- Covers the rear of a robot's wrist, where a motor's end and its plugs stick out.
- Datum: the centre of the wrist's flat rear face, 62 wide and about 58 high; y across, z up. A channel cuts the face's top corner on the +y side down to z = 27. The wrist's pivot runs across, 33 ahead of this face.
- Fixing: two M2.5 threads, 5.5 deep, at y = -22, z = ±17.
- To be enclosed: the motor's end, 26 across and 8 proud; wires that arch to 17 behind the face; an earth screw with its lug at y = -19.5, z = -7, its head 5.5 across and about 4 proud.
- The wrist swings ±120° in a fork 66 wide. The fork's rear wall is 66 from the pivot, and its two corners are rounded at 28. A cover plate and its screw heads stand up to 4.5 off that wall.
- No load but a brush of the hand; dry air.
- Yearly need: 1,000.

The fork's rounded corners set the shape. If the cap kept its full 61 mm width to its end, 54 mm from the pivot, it would hit them: at that width the corner leaves only about 50 mm. So the cap tapers, from 61 x 52 mm at the rim to 50 x 39 mm at the end, and the end's edge is rounded at 8 mm.

It is 21 mm deep. Less the 2.2 mm wall, that leaves 18.8 mm inside for wires that need 17.

ABS injection moulding suits a small closed shell at 1,000 a year. The taper doubles as draft, so a plain two-part mould is enough.

The two screws sit in wells, with their heads bearing 3.5 mm above the wrist's face. M2.5 x 8 screws then take 4.5 mm of thread, and no head stands out in the fork.

CAD program (FreeCAD, mm):

```python
"""Wrist cap. The origin is on the wrist's pivot, 33 ahead of the rear face's centre; x points to the rear."""

import math
import FreeCAD as App
import Part
from FreeCAD import Vector

REAR = Vector(1, 0, 0)

CLEAR = {2: 2.4, 2.5: 2.9, 3: 3.4, 4: 4.5, 5: 5.5, 6: 6.6}
WRIST_BACK = 33
WRIST_TAIL = 54
COVER_WALL = 2.2
HEAD_WELL = 8
CAP_RIM, CAP_END, CAP_SEAT = (61, 52, 7), (50, 39, 13), 3.5
CAP_HOLES = [Vector(WRIST_BACK, -22, z) for z in (-17, 17)]


def plug(at, out, d, length, taper):
    """A round boss or core from a point outward; taper narrows it on the way."""
    return Part.makeCone(d / 2, d / 2 - length * math.tan(math.radians(taper)), length, at, out)


def screw_wells(body, seats, out, rim, wall, thread=3):
    """In the outer body, a well and a hole for each screw; in the room, the boss round them."""
    for at in seats:
        post = at.dot(out) - rim + 1
        if wall:
            body = body.cut(plug(at - out * wall, out, HEAD_WELL + 3.2, 20, taper=-1))
            body = body.cut(plug(at, -out, CLEAR[thread] + 4, post, taper=0.7))
        else:
            body = body.cut(plug(at, out, HEAD_WELL, 20, taper=-1.5))
            body = body.cut(plug(at - out * post, out, CLEAR[thread], post + 1, taper=-0.7))
    return body


def rounded_rectangle(x, width, height, r):
    """A wire across the x axis, width along y and height along z."""
    y, z = width / 2 - r, height / 2 - r
    corners = ((y, -z, -90), (y, z, 0), (-y, z, 90), (-y, -z, 180))
    arcs = []
    for cy, cz, start in corners:
        angles = [math.radians(start + a) for a in (0, 45, 90)]
        arcs.append([Vector(x, cy + r * math.cos(a), cz + r * math.sin(a)) for a in angles])
    edges = []
    for i, points in enumerate(arcs):
        edges.append(Part.Arc(*points).toShape())
        edges.append(Part.LineSegment(points[2], arcs[(i + 1) % 4][0]).toShape())
    return Part.Wire(edges)


def wrist_cap_body(wall=0.0):
    sections = []
    for x, width, height, r in ((WRIST_BACK, *CAP_RIM), (WRIST_TAIL - wall, *CAP_END)):
        sections.append(rounded_rectangle(x, width - 2 * wall, height - 2 * wall, r - wall))
    body = Part.makeLoft(sections, True, False)
    end_edges = [e for e in body.Edges if e.CenterOfMass.x > WRIST_TAIL - wall - 0.01]
    body = body.makeFillet(8 - wall, end_edges)
    return screw_wells(body, [p + REAR * CAP_SEAT for p in CAP_HOLES], REAR, WRIST_BACK, wall, 2.5)


outer = wrist_cap_body()
room = wrist_cap_body(COVER_WALL)

result = outer.cut(room)
Part.show(result)
```
